Shaft for a 6,000 rpm servo motor, 10,000 a year. All positions are from the motor's mounting face, plus toward the driven machine.

- Driven end: 11 k6, from 0 to +23 mm, with a square-ended 4 x 4 x 16 key flush with the end and an M4 centre thread.
- Front bearing 12 x 32 x 10, from -7 to -17 mm, locates the shaft both ways. A 12 mm shaft seal may later run in front of it.
- Rotor parts with bores of 14.00 and 13.98 mm are pressed on from the rear and fill -23.8 to -81.2 mm. They must hold by friction.
- Rear bearing 10 x 26 x 8, from -96 to -104 mm, is pushed on from the rear.
- Encoder: 8 mm bore, its hub seated at -110 mm, held by a central M4 screw. Its bore is closed at -117.3 mm.

Loads are 4.74 N m peak and 200 N across the shaft at +11.5 mm.

Every seat has to run true to the others, so the shaft is turned from heat-treated 42CrMo4 and all seats are ground between centres in one holding. Undercuts 0.2 mm deep give the wheel a run-out at the shoulders.

Diameters fall from a 17 mm collar toward both ends, so each part slides on from its own side. The front bearing sits between the collar and a circlip groove of 11.5 mm. Behind the collar the seat is 14.03 mm, a press of 0.03 and 0.05 mm for the two bores. The bearing journals are 0.006 mm over size. The encoder pin is 7.98 mm and ends at -117 mm, just short of the closed bore.

The front bearing carries 253 N. At the 11.6 mm undercut at the rear end of its seat, bending gives 4,480 N mm / 153 mm³ = 29 MPa. Torsion at the keyway, on an 8.5 mm core, is 39 MPa. Both are low for this steel. The keyway is 2.5 mm deep and open at the end, and runs 3 mm past the key.

CAD program (OpenSCAD, mm):

```openscad
// Shaft.

$fn = 96;
eps = 0.01;

LEAD_IN = 0.5;
EDGE_BREAK = 0.3;
UNDERCUT = [1.1, 0.2];  // width and depth, at shoulders that something seats on
FRONT_BEARING = [12, 32, 10];  // 6201
REAR_BEARING = [10, 26, 8];  // 6000
FRONT_BEARING_X = -7;  // its front face
REAR_BEARING_X = -96;  // its front face
SHAFT_CLIP_GROOVE = 11.5;  // DIN 471 12 x 1
SHAFT_CLIP_SLOT = 1.1;
STACK_X = -52.5;  // middle of the stack
SHAFT_END_D = 11;  // IEC 60072, 11 k6 x 23
SHAFT_END_L = 23;
COLLAR_D = 17;
CORE_SEAT_D = 14;
CORE_PRESS = 0.03;
NECK_D = 13;
TAIL_D = 9;
ENCODER_PIN_D = 8;
ENCODER_PIN_PLAY = 0.02;
ENCODER_SHOULDER_X = -110;
SHAFT_REAR_X = -117;
JOURNAL_OVER = 0.006;  // k5: with the bearing's bore it takes 0.008 off the C3 clearance of 0.016 to 0.018
CENTRE_THREAD = 10;  // M4, behind a 60 degree centre
CENTRE_MOUTH = 4.6;
KEY = [16, 4, 4];  // DIN 6885 B
KEYWAY_DEPTH = 2.5;
KEYWAY_L = 19;
KEY_PRESS = 0.02;  // P9
MAGNET_L = 25.4;  // two rows
MAGNET_PLAY = 0.3;  // along its pocket, between the balance ring and the ribs of the other core
CORE_L = MAGNET_L + MAGNET_PLAY;
BALANCE_RING = [30, 3];  // a 4 mm hole 2.5 deep in its face takes off 3 g mm; G2.5 allows 1.6 in all
TAP_DRILL = 3.3;  // M4
PITCH = 0.7;

// Full-diameter depth of the tap drill under a blind thread.
function drill_depth(thread) = thread + 1.6 * PITCH;

COLLAR_X = STACK_X + CORE_L + BALANCE_RING[1];  // the shoulder that rings and cores are pressed against
CORE_SEAT_END = 2 * STACK_X - COLLAR_X - LEAD_IN;
SHAFT_STEPS = [  // diameter, front end, rear end
    [SHAFT_END_D, SHAFT_END_L, 0],
    [FRONT_BEARING[0] + JOURNAL_OVER, 0, FRONT_BEARING_X - FRONT_BEARING[2]],
    [COLLAR_D, FRONT_BEARING_X - FRONT_BEARING[2], COLLAR_X],
    [CORE_SEAT_D + CORE_PRESS, COLLAR_X, CORE_SEAT_END],
    [NECK_D, CORE_SEAT_END, REAR_BEARING_X],
    [REAR_BEARING[0] + JOURNAL_OVER, REAR_BEARING_X, REAR_BEARING_X - REAR_BEARING[2] - LEAD_IN],
    [TAIL_D, REAR_BEARING_X - REAR_BEARING[2] - LEAD_IN, ENCODER_SHOULDER_X],
    [ENCODER_PIN_D - ENCODER_PIN_PLAY, ENCODER_SHOULDER_X, SHAFT_REAR_X]
];
SHAFT_CHAMFERS = [  // front end, rear end
    [LEAD_IN, 0],
    [0.2, 0],
    [EDGE_BREAK, EDGE_BREAK],
    [0, EDGE_BREAK],
    [0, EDGE_BREAK],
    [0, 0.2],
    [0, 0],
    [0, EDGE_BREAK]
];
SHAFT_GROOVES = [  // floor diameter and rear wall: the circlip's groove, and the undercuts of the ground seats
    [SHAFT_CLIP_GROOVE, FRONT_BEARING_X],
    [FRONT_BEARING[0] - 2 * UNDERCUT[1], FRONT_BEARING_X - FRONT_BEARING[2]],
    [CORE_SEAT_D - 2 * UNDERCUT[1], COLLAR_X - UNDERCUT[0]],
    [REAR_BEARING[0] - 2 * UNDERCUT[1], REAR_BEARING_X - UNDERCUT[0]],
    [ENCODER_PIN_D - 2 * UNDERCUT[1], ENCODER_SHOULDER_X - UNDERCUT[0]]
];

// [radius, z] from the drive end to the encoder end.
function shaft_contour() = [
    for (i = [0 : len(SHAFT_STEPS) - 1])
        let (
            r = SHAFT_STEPS[i][0] / 2,
            front = SHAFT_STEPS[i][1],
            rear = SHAFT_STEPS[i][2],
            first = SHAFT_CHAMFERS[i][0],
            last = SHAFT_CHAMFERS[i][1]
        )
        each [
            if (first > 0) [r - first, front],
            [r, front - first],
            [r, rear + last],
            if (last > 0) [r - last, rear]
        ]
];

// Half section of a tapped hole with its drill point and centre, from y = 0 downward.
module centre_hole(d, thread) {
    depth = drill_depth(thread);
    polygon([
        [0, eps],
        [0, -depth - TAP_DRILL / 2 / tan(59)],
        [TAP_DRILL / 2, -depth],
        [TAP_DRILL / 2, -thread],
        [d / 2, -thread],
        [d / 2, -(CENTRE_MOUTH - d) / 2 / tan(30)],
        [CENTRE_MOUTH / 2, 0],
        [CENTRE_MOUTH / 2, eps]
    ]);
}

module half_section() {
    difference() {
        polygon(concat([[0, SHAFT_END_L]], shaft_contour(), [[0, SHAFT_REAR_X]]));
        for (groove = SHAFT_GROOVES)
            translate([groove[0] / 2, groove[1]])
                square([COLLAR_D, SHAFT_CLIP_SLOT]);
        translate([0, SHAFT_END_L])
            centre_hole(4, CENTRE_THREAD);
        translate([0, SHAFT_REAR_X])
            mirror([0, 1])
                centre_hole(4, CENTRE_THREAD);
    }
}

// Open at the drive end, round at the other.
module keyway() {
    width = KEY[1] - KEY_PRESS;
    translate([SHAFT_END_D / 2 - KEYWAY_DEPTH, 0, 0])
        rotate([90, 0, 90])
            linear_extrude(KEYWAY_DEPTH + eps)
                hull()
                    for (z = [SHAFT_END_L - KEYWAY_L, SHAFT_END_L])
                        translate([0, z + width / 2])
                            circle(d = width);
}

difference() {
    rotate_extrude()
        half_section();
    keyway();
}
```
